A spraying drone keeps its power board in a flat box between two decks. The box needs a rear wall, just ahead of the spray tank.

Datum: aircraft centre line, mid-height between the decks; x aft, y right, z up.

- The decks lie 50 mm apart. Gaps up to 0.5 mm are filled with sealant.
- The wall fixes to two arm-root blocks. Their flat faces diverge aft, each 33° from the centre line, and run from (-64.5, ±130.4) to (-24.2, ±156.5).
- Each face has two M4 threads at (-44.3, ±143.4), z = ±12.
- Each face is flat only to z = ±20.4. Above and below, the block is rounded to a radius of 30 mm about its own long axis, and meets the deck 5.4 mm behind the face.
- The tank's neck begins at x = -63 and must not be touched.
- Two 10 mm power leads pass at y = 108, z = ±11, and a 2.5 mm lead at y = -108, z = 0. Their grommets need 16 mm holes and grip a thickness of 1 to 2 mm.
- It sees hosing, crop chemicals and tugs on the leads, but no flight load.
- 400 a year.

With no flight load, this wall only has to close the box and hold three grommets. Folded sheet does that without a tool of its own: 1.5 mm aluminium 5052-H32, cut by laser and bent twice. The alloy bends well and resists the wet.

The web stands at x = -72, so its rear face clears the tank's neck by 8 mm. At each end a 57° bend turns the sheet along the root block's face, and the flange ends 12 mm past the screws. The inside radius equals the thickness.

The wall is 49.6 mm high. That leaves 0.2 mm at each deck, so it drops in freely and the sealant can bridge the gap.

Behind each flange, the block's rounded corners leave a channel 5.4 mm wide and 4.6 mm high at each deck, four in all, and sealant alone fills only 0.5 mm. So a 30 mm length of 4 mm closed-cell EPDM foam cord is bedded in sealant in each channel. The cord's section is 12.6 mm² and the channel's 11.5 mm², so the cord is squeezed, and the sealant fills the sharp corners that it doesn't reach. The lower two cords are laid first; the wall is set down 5 mm aft of its place and pushed forward onto them. The upper two go in before the upper deck.

The M4 screws get 5 mm holes, since both flanges must meet fixed threads after bending. The grommet holes are 16 mm and are cut in the flat with the outline, so they need no further operation.

CAD program (build123d, mm):

```python
"""Bulkhead."""

import math
from collections import namedtuple
from build123d import *

UP = (0, 0, 1)
SIDES = (-1, 1)
CLEAR = {3: 3.4, 4: 4.5, 5: 5.5, 6: 6.6}
Strip = namedtuple("Strip", "path width t windows tabs", defaults=((), ()))
Window = namedtuple("Window", "leg along across length height r", defaults=(0, 0))
Arm = namedtuple("Arm", "name end side sweep length fold fork spin clock")


def closed(half):
    """A symmetric outline from its half."""
    return [*half, *[(a, -b) for a, b in reversed(half) if b]]


def spot(place, *point):
    return (place * Pos(*point)).position


ARM_Z = 450
ROTOR_OFFSET = 566
FRONT_SWEEP, FRONT_LENGTH, FRONT_FOLD, FRONT_FORK = 50, 520, 115, 8
REAR_SWEEP, REAR_LENGTH, REAR_FOLD, REAR_FORK = 33, 680, 33, 16
ARMS = [Arm("front left", -1, -1, FRONT_SWEEP, FRONT_LENGTH, FRONT_FOLD, FRONT_FORK, 1, 75),
        Arm("front right", -1, 1, FRONT_SWEEP, FRONT_LENGTH, FRONT_FOLD, FRONT_FORK, -1, 150),
        Arm("rear left", 1, -1, REAR_SWEEP, REAR_LENGTH, REAR_FOLD, REAR_FORK, -1, 150),
        Arm("rear right", 1, 1, REAR_SWEEP, REAR_LENGTH, REAR_FOLD, REAR_FORK, 1, 78)]
heading = lambda arm, sweep: arm.side * (90 - arm.end * (90 - sweep))
PODS = [Pos(a.end * ROTOR_OFFSET, a.side * ROTOR_OFFSET, ARM_Z) * Rot(0, 0, heading(a, a.sweep)) for a in ARMS]
HINGES = [pod * Pos(-a.length, 0, 0) for a, pod in zip(ARMS, PODS)]
FOLDS = [hinge * Rot(90 + 90 * a.side, 0, 0) for a, hinge in zip(ARMS, HINGES)]  # +y is the side that the arm folds to
ROOT_WIDTH = 44
ROOT_HEIGHT = 50
ROOT_FROM = -86
ROOT_TO = -38
WALL_SCREW_X, WALL_SCREW_Z = -62, 12
on_fold = lambda k, x, y: tuple(spot(FOLDS[k], x, y, 0))[:2]
WALL_T = 1.5
WALL_H = ROOT_HEIGHT - 0.4
WALL_OFFSET = (ROOT_WIDTH + WALL_T) / 2
BULKHEAD_X, LEAD_Y, LEAD_Z, GROMMET_HOLE = -72, 108, 11, 16


def meet(p, q, r, s):
    """Where the line through p and q crosses that through r and s."""
    a, b, c = Vector(*q) - Vector(*p), Vector(*s) - Vector(*r), Vector(*r) - Vector(*p)
    return tuple(Vector(*p) + a * (c.cross(b).Z / a.cross(b).Z))[:2]


flank = lambda k, s: (on_fold(k, ROOT_FROM, s * WALL_OFFSET), on_fold(k, ROOT_TO, s * WALL_OFFSET))
wall_screws = lambda leg, along: [Window(leg, along, s * WALL_SCREW_Z, CLEAR[4] + 0.5) for s in SIDES]
WALL_LAP = 12  # behind each flange, a foam cord at each deck fills the root block's rounded corner
BULKHEAD_HALF = [on_fold(2, WALL_SCREW_X + WALL_LAP, WALL_OFFSET), meet(*flank(2, 1), (BULKHEAD_X, 0), (BULKHEAD_X, 1))]
BULKHEAD_GROMMETS = [(LEAD_Y, LEAD_Z), (LEAD_Y, -LEAD_Z), (-LEAD_Y, 0)]
BULKHEAD = Strip(closed(BULKHEAD_HALF), WALL_H, WALL_T, [*wall_screws(0, WALL_LAP), *wall_screws(2, math.dist(*BULKHEAD_HALF) - WALL_LAP),
                                                         *[Window(1, y - BULKHEAD_HALF[1][1], z, GROMMET_HOLE) for y, z in BULKHEAD_GROMMETS]])


def leg_plane(strip, k):
    """The middle plane of a leg of a folded strip: x along it from its first corner, y up."""
    a, b = Vector(*strip.path[k]), Vector(*strip.path[k + 1])
    return Plane(a, x_dir=b - a, z_dir=(b - a).cross(Vector(UP)))


def window(w):
    with BuildSketch() as shape:
        with Locations((w.along, w.across)):
            if not w.height:
                Circle(w.length / 2)
            elif w.r:
                RectangleRounded(w.length, w.height, w.r)
            else:
                Rectangle(w.length, w.height)
    return shape.sketch


strip = BULKHEAD

with BuildPart() as part:
    with BuildSketch():
        with BuildLine():
            FilletPolyline(*strip.path, radius=1.5 * strip.t)
        trace(line_width=strip.t)
    extrude(amount=strip.width / 2, dir=UP, both=True)
    for tab in strip.tabs:
        extrude(leg_plane(strip, tab.leg) * window(tab), amount=strip.t / 2, both=True)
    for w in strip.windows:
        extrude(leg_plane(strip, w.leg) * window(w), amount=strip.t, both=True, mode=Mode.SUBTRACT)

result = part.part
```
